This piece closes the motor space of a shoulder joint, holds the rotor's rear bearing and carries the brake. Take z = 0 at the side toward the motor.

The housing is a tube of 68 mm outside. Its bore is 61.2 mm from z = 0 and narrows to 60 mm below that, which leaves a step. The barrel later slides through a 68 mm bore, so nothing may stand proud of it. The bearing is 15 x 24 x 5 mm, at z 0.9 to 5.9. Another bearing locates the shaft, so this one's outer ring must be free to move 0.1 mm each way. In front of it the shaft is 18 mm thick.

The brake, 46 mm across and rated at 0.5 N m, sits at z = 6 on three M2 screws on a 41 mm circle, at 90, 210 and 330°. The motor's leads pass at radius 20.5 mm, at 180°, in a 6 mm bush. The yearly need is 80.

The step, the bearing and the brake leave a disc 6 mm thick. I turn it from 6061, so that rim and bearing seat can share an axis, then drill and tap it.

The rim has only 0.005 mm of play in the housing, since it centres the rotor. Turning tolerances are wider than that, so I finish-turn each rim to the measured bore of its own housing, and each bearing seat, with the same play, to its own bearing. The bearing seat is 5.2 mm deep and ends in a 0.8 mm lip. With the brake as the other wall, a 5 mm ring has 0.1 mm each way. The lip's 21 mm hole clears the shaft by 1.5 mm and still covers 1.5 mm of the outer ring.

Screws along the axis would need a flange inside the housing. Three M3 threads run in from the rim instead, 9 mm deep, so that countersunk screws can sit flush in the barrel. They lie at 0, 120 and 240°, away from the brake's holes. Those see little: 0.5 / 0.0205 = 24 N between three screws.

The part in build123d (millimetres):

```python
"""Large end shield."""

import math
from types import SimpleNamespace
from build123d import *

TRUE = 0.005
HUB_FLOOR = 8
SPLINE_SEAT = 2
WALL_T, SHIELD_T, SHIELD_THREAD = 7, 6, 9
BALL_OD = 24
BALL_W = 5
BALL_FLANGE = (26, 1.1)
BALL_FLOAT = 0.1
BRAKE_T = 10
BRAKE_PCD = 41
BRAKE_ANGLE = 90
LEAD_WAY_R = 20.5
LEAD_HOLE = 6
BOARD_T = 1.6
BOARD_GAP = 3
MAGNET_T = 1.2
MAGNET_GAP = 1.3
MAGNET_HUB_L = 3
MAGNET_HUB_LIP = (8, 0.5)
LID_T = 2.5
LID_ROOM = 15.5
BUS_PADS_AT = (0, 60, 144)
LEAD_BRIDGE_H = 5


def module(**sizes):
    """A module's sizes, and those that follow from its output bearing's bore (ring), its reducer and its motor."""
    m = SimpleNamespace(**sizes)
    m.hub_d, m.roller_od, m.core_d, m.tube_d, m.flange_d = m.ring + 5, m.ring + 16, m.ring + 10, m.ring + 18, m.ring + 34
    m.spline_pcd, m.flange_pcd, m.room_d, m.lid_thread = m.ring + 4, m.ring + 26, m.core_d + 1.2, m.core_d + 2
    m.seat_z = HUB_FLOOR + m.cup_l
    m.spline_z, m.wall_z = m.seat_z - m.spline_w, m.seat_z + WALL_T
    m.joint_z, m.ball_z = m.spline_z + SPLINE_SEAT, m.wall_z + BALL_FLANGE[1] - BALL_W
    m.stack_z = m.wall_z + 1 + m.winding
    m.shield_z = m.stack_z + m.stack + m.winding + 1
    m.brake_z = m.shield_z + SHIELD_T
    m.rear_z, m.back_z = m.brake_z - BALL_FLOAT - BALL_W, m.brake_z + BRAKE_T
    m.board_z, m.lid_z, m.cable_z = m.back_z + BOARD_GAP, m.back_z + LID_ROOM, m.back_z + 9.6
    m.shaft_end, m.magnet_z = m.board_z - MAGNET_GAP, m.board_z + BOARD_T + MAGNET_GAP
    m.liner_z, m.bridge_z = m.magnet_z + MAGNET_T + MAGNET_HUB_L, m.board_z + BOARD_T + LEAD_BRIDGE_H
    m.tube_end = m.liner_z - MAGNET_HUB_LIP[1]
    m.length, m.lid_d = m.lid_z + LID_T, m.lid_thread + 3
    return m


LARGE = module(size=17, ring=50, pilot_d=28, hub_bore=45, hub_pcd=40, screw=4, teeth_d=43.2, cup_l=28, spline_w=6.5, spline_screws=12, spline_screw_l=12, boss_d=27, boss_pcd=19, boss_screw=5, boss_dowel_pcd=21.5, cable_holes=BUS_PADS_AT[:1],
               stack=10, winding=4.5, gap_d=43, rotor_bore=33, rated=31, peak=70, speed=180)
DOWN = (Align.CENTER, Align.CENTER, Align.MAX)
Z = Vector(0, 0, 1)


def sin(degrees):
    return math.sin(math.radians(degrees))


def cos(degrees):
    return math.cos(math.radians(degrees))


def polar(r, degrees):
    return r * cos(degrees), r * sin(degrees)


def circle_of(pcd, count, start=0):
    return [polar(pcd / 2, start + 360 * k / count) for k in range(count)]


def frame(origin, x, z):
    return Location(Plane(origin, x, z))


def top(z):
    """A face at that height which looks up."""
    return Pos(0, 0, z)


def radial(r, degrees, z):
    """A face that looks away from the z axis."""
    return frame((*polar(r, degrees), z), Z, (*polar(1, degrees), 0))


def holes(face, spots, d, depth, sink=0, bore=None):
    """Holes into a face, with a 90 degree countersink of that diameter or a counterbore (diameter, depth)."""
    with Locations(*[face * Pos(*spot) for spot in spots]):
        Cylinder(d / 2, depth, align=DOWN, mode=Mode.SUBTRACT)
        if sink:
            Cone(d / 4, sink / 2, (sink - d / 2) / 2, align=DOWN, mode=Mode.SUBTRACT)
        if bore:
            Cylinder(bore[0] / 2, bore[1], align=DOWN, mode=Mode.SUBTRACT)


def chamfered(outline):
    """An outline of (r, z) corners; a third number chamfers that corner."""
    points = []
    for before, here, after in zip([outline[-1], *outline], outline, [*outline[1:], outline[0]]):
        if len(here) == 2:
            points.append(here)
            continue
        for other in (before, after):
            share = here[2] / math.dist(here[:2], other[:2])
            points.append(tuple(a + (b - a) * share for a, b in zip(here[:2], other[:2])))
    return points


def spin(outline, mode=Mode.ADD):
    """Revolves an outline about z."""
    with BuildSketch(Plane.XZ) as half:
        Polygon(*chamfered(outline), align=None)
    revolve(half.sketch, Axis.Z, mode=mode)


def end_shield_outline(m):
    seat, rim, bore, lip = (BALL_OD + TRUE) / 2, (m.room_d - TRUE) / 2, BALL_OD / 2 - 1.5, SHIELD_T - BALL_W - 2 * BALL_FLOAT
    return [(bore, 0), (rim, 0, 0.3), (rim, SHIELD_T, 0.3), (seat, SHIELD_T, 0.3), (seat, lip), (bore, lip)]


m = LARGE

with BuildPart() as part:
    spin(end_shield_outline(m))
    holes(top(SHIELD_T), circle_of(BRAKE_PCD, 3, BRAKE_ANGLE), 2, SHIELD_T)
    holes(top(SHIELD_T), [(-LEAD_WAY_R, 0)], LEAD_HOLE, SHIELD_T)  # motor leads
    for k in range(3):
        holes(radial(m.room_d / 2, 120 * k, SHIELD_T / 2), [(0, 0)], 3, SHIELD_THREAD)

result = part.part
```
